- Lift-out paint canister of a marking robot: 8 L plus some air, 11 kg of paint, carried by one hand.
- Datum: tray floor z = 0, middle of the tray x = 0, length along x.
- Tray inside: 216 x 145 up to z = 20, then a step out to 312 x 145. Screw heads 2.8 high stand on the step at x = ±120.
- Passes a 314 x 147 opening in the hood at about z = 183; a full canister must not bulge into it.
- Cap: right-hand thread, crest Ø71, root Ø66, pitch 6; axis at x = 82, sealing rim at z = 248.5.
- Suction tube: at x = 67, ends at z = 8.
- Water-based paint, sun, 5 to 45 °C.
- Quantity: 1,500 a year.

A closed vessel with a hollow handle is a job for blow moulding, and HDPE doesn't mind paint or knocks. Plain HDPE turns brittle in the sun, so it must be a UV-stabilised grade.

**Volume.** The body is 308 x 141 mm, 2 mm clear of the tray all round. A foot 212 mm long fills the tray's well. The blocks add up to 9.1 L; 1.8 mm walls, beads and rounded edges leave about 8.4 L, so 8 L keep 5 % of air.

**Standing.** The foot rests on two end pads. The shoulders stay 3.5 mm over the step, clear of the screw heads. The suction tube ends over one of the pads, the lowest place.

**Bulging.** Four upright beads, 6 mm deep, stiffen each long side.

**Handle.** A 20 mm high bar leaves 30 mm for the fingers; 21 mm would be tight for a bare hand and too little for a glove. It flares into its posts.

One hand must be able to level a full canister, as the hood's opening leaves only 3 mm a side. A grip from x = -33 to -129, well clear of the cap, would have its middle 81 mm from the middle of the paint. The 11 kg would pull with 9 N m there, and the canister would hang some 30° cap down. So the inner post stands upright beside the cap, at x = 20 to 38, and the grip runs from x = 20 to -129. A hand 84 mm wide beside that post holds 22 mm from the middle. That leaves 11 x 9.81 x 0.022 = 2.4 N m, about what a full kettle asks of the wrist; in a slack hand the canister hangs 9° cap down. The foot enters the opening with 51 mm to spare at each end, so the hand has time to level the canister before the shoulders follow.

The post leaves 5 mm to the 77 mm cap, which is turned by its other sides. The longer bar bends at about 3 MPa, far below the 25 MPa or so at which HDPE yields. A neck further out would let the hand come nearer the middle, but the suction tube sits 15 mm off the cap's axis: turned with the cap, it already swings out to x = 102, and the foot's end wall is at x = 104.

The mould parts along the length, through neck and handle. The neck's top is milled afterwards, as a blown rim is too rough to seal.

CAD program (build123d, mm):

```python
"""Canister. Its length lies along y here: the brief's x is -y, and the tray's floor is at z = 122.5."""

import functools
import math
from build123d import *

SIDES = (1, -1)


def tan(degrees):
    return math.tan(math.radians(degrees))


EDGE_R = 6
CAN_L = 308
CAN_W = 141
CAN_WALL = 1.8
CAN_TOP, HANDLE_TOP, HANDLE_W, HANDLE_BAR = 339, 390, 54, 20  # 30 mm for the fingers under the bar
NECK_X, COLLAR_D, NECK_TOP = 82, 69, 371
COLLAR_TOP, NECK_D, NECK_PITCH, NECK_THREAD, NECK_TURNS = 345, 66, 6, 2.5, 2.5
BEADS, BEAD_W, BEAD_DEEP, BEAD_Z = (-90, -30, 30, 90), 14, 6, (162, 288)  # keep the long sides from bulging
CAP_Z = (343, 376)
TRAY_WALL = 2.5
CAN_FOOT = 106
TRAY_Z = 120
DECK_Z = 140


def facet(a, b, z, lean):
    """A plane through the plan points a and b at height z, leaning inward by so many degrees; its normal points out."""
    out = Vector(b[1] - a[1], a[0] - b[0], 0).normalized()
    return Plane((*a[:2], z), z_dir=out * math.cos(math.radians(lean)) + Vector(0, 0, math.sin(math.radians(lean))))


def across(y, z, lean, way):
    """A facet that looks toward way * y."""
    return facet((way, y), (-way, y), z, lean)


def along(x, z, lean):
    """A facet that looks toward +x."""
    return facet((x, 0), (x, 1), z, lean)


def level(z, way=1):
    return Plane((0, 0, z), z_dir=(0, 0, way))


def slope(run, rise):
    return math.degrees(math.atan2(run, rise))


def faceted(facets, inset=0.0, radius=EDGE_R, sides=SIDES):
    """A convex block within the facets and their mirror images, with rounded edges, smaller all round by inset."""
    with BuildPart() as block:
        Box(1400, 1400, 1400)
        for f in facets:
            o, n = f.origin - f.z_dir * radius, f.z_dir
            for side in sides if abs(n.X) > 1e-6 else (1,):
                split(bisect_by=Plane((side * o.X, o.Y, o.Z), z_dir=(side * n.X, n.Y, n.Z)), keep=Keep.BOTTOM)
        offset(amount=radius - inset, kind=Kind.ARC)
    return block.part


def turned(*profile):
    """A solid of revolution about z from (radius, z) corners."""
    with BuildPart() as solid:
        with BuildSketch(Plane.XZ):
            Polygon(*profile, align=None)
        revolve(axis=Axis.Z)
    return solid.part


def pattern(solid, points, mode=Mode.ADD):
    """Adds or cuts a feature at each of the points."""
    with Locations(*points):
        add(solid, mode=mode)


def cut(*solids):
    add(list(solids), mode=Mode.SUBTRACT)


CAN_Z = TRAY_Z + TRAY_WALL
TRAY_SHELF = DECK_Z + TRAY_WALL
CAN_RELIEF = 3.5  # under its shoulders, for the tray's screws, and under the middle of its foot
THREAD_Z = CAP_Z[0] + 9
THREAD_W = 3
THREAD_FLANK = 15


def neck_thread(root, crest, z, turns):
    """A right-handed trapezoidal ridge between two radii, starting on +x at z. Its foot is sunk into the wall."""
    foot = root + math.copysign(0.5, root - crest)
    half = lambda r: THREAD_W / 2 - (r - root) * math.copysign(tan(THREAD_FLANK), crest - root)
    with BuildPart() as ridge:
        with BuildLine() as path:
            Helix(NECK_PITCH, NECK_PITCH * turns, foot, center=(0, 0, z))
        with BuildSketch(Plane.XZ):
            Polygon((foot, z - half(foot)), (crest, z - half(crest)), (crest, z + half(crest)), (foot, z + half(foot)), align=None)
        sweep(path=path.line, is_frenet=True)
    return ridge.part


@functools.cache
def canister_form(inset=0.0):
    end, flank = CAN_L / 2, along(CAN_W / 2, CAN_Z, 0)
    ends = lambda y0, y1: [facet((0, y0), (CAN_W, y0 + 2.5), CAN_TOP, 0), facet((CAN_W, y1 - 2.5), (0, y1), CAN_TOP, 0)]
    flat = lambda z, way: Plane((0, 0, z), z_dir=(tan(1), 0, way))
    roof = along(HANDLE_W / 2, HANDLE_TOP, slope((CAN_W - HANDLE_W) / 2, HANDLE_TOP - CAN_TOP - 8))
    post = [level(CAN_TOP - 24, -1), flat(HANDLE_TOP, 1), roof, flank.offset(-0.4)]
    with BuildPart() as form:
        add(faceted([flat(TRAY_SHELF + CAN_RELIEF, -1), flat(CAN_TOP + 1, 1), flank, *ends(-end, end)], inset))
        add(faceted([flat(CAN_Z + CAN_RELIEF, -1), level(TRAY_SHELF + 18), flank, *ends(-CAN_FOOT, CAN_FOOT)], inset))
        add(faceted([level(TRAY_SHELF - 12, -1), level(TRAY_SHELF + 16), flank.offset(-3), *(across(way * CAN_FOOT, TRAY_SHELF, -45, way) for way in SIDES)], inset, 4))  # a blend
        for way, outer in zip((-1, 1), ends(0.4 - CAN_FOOT, CAN_FOOT - 0.4)):  # the foot stands on two pads
            add(faceted([level(CAN_Z, -1), level(CAN_Z + 20), flank.offset(-0.4), outer, across(way * 48, CAN_Z, -60, -way)], inset))
        add(faceted([*post, *ends(end - 25, end - 0.4)], inset))
        add(faceted([*post, *ends(-38, -20)], inset))  # close to the cap, so that the hand holds near the middle of the paint
        add(faceted([flat(HANDLE_TOP - HANDLE_BAR, -1), flat(HANDLE_TOP - 0.4, 1), along(HANDLE_W / 2 - 6, HANDLE_TOP, 0), across(-32, 0, 0, -1), across(end - 8, 0, 0, 1)], inset))
        for y, way in ((-15, 1), (end - 30, -1)):  # the bar flares into its posts
            flare = Plane((HANDLE_W / 2 - 6, y, 0), z_dir=(1, way, 0))
            add(faceted([flat(HANDLE_TOP - 0.8, 1), roof.offset(-0.8), flare, across(y, HANDLE_TOP - HANDLE_BAR, -45, way), across(y - way * 18, 0, 0, -way)], inset, 4))
        blend = [level(CAN_TOP - 16, -1), level(CAN_TOP + 10), flank.offset(-3)]
        add(faceted([*blend, across(-42, CAN_TOP + 1, 45, -1), across(-16, CAN_TOP + 1, 45, 1)], inset, 4))
        add(faceted([*blend, across(end - 29, CAN_TOP + 1, 45, -1), across(end - 4, 0, 0, 1)], inset, 4))
        floor = CAN_W / 2 - BEAD_DEEP
        bead = [Plane((floor, 0, 0), z_dir=(-1, 0, 0)), along(CAN_W, 0, 0), *(Plane((floor, way * BEAD_W / 2, 0), z_dir=(-tan(30), way, 0)) for way in SIDES),
                *(Plane((floor, 0, z), z_dir=(-1, 0, way)) for z, way in zip(BEAD_Z, (-1, 1)))]
        pattern(faceted(bead, -inset, 3, sides=(1,)), [Rot(0, 0, turn) * Pos(0, y) for turn in (0, 180) for y in BEADS], Mode.SUBTRACT)
        rims = [edge for face in form.faces().filter_by(Plane.YZ) if abs(face.center().X) > floor for wire in face.inner_wires() for edge in wire.edges()]
        fillet(rims, EDGE_R - inset)
        collar, r, foot, step = COLLAR_D / 2 - inset, NECK_D / 2 - inset, CAN_TOP + 3.5 - 0.4 * inset, COLLAR_TOP - 0.4 * inset
        pattern(turned((0, foot - 8), (collar + 8, foot - 8), (collar, foot), (collar, step), (r, step + collar - r), (r, NECK_TOP + inset), (0, NECK_TOP + inset)), [(0, -NECK_X)])
        pattern(neck_thread(r, r + (0.4 if inset else NECK_THREAD), THREAD_Z, NECK_TURNS), [(0, -NECK_X)])
    return form.part


with BuildPart() as canister:
    add(canister_form())
    cut(canister_form(CAN_WALL))

result = canister.part
```
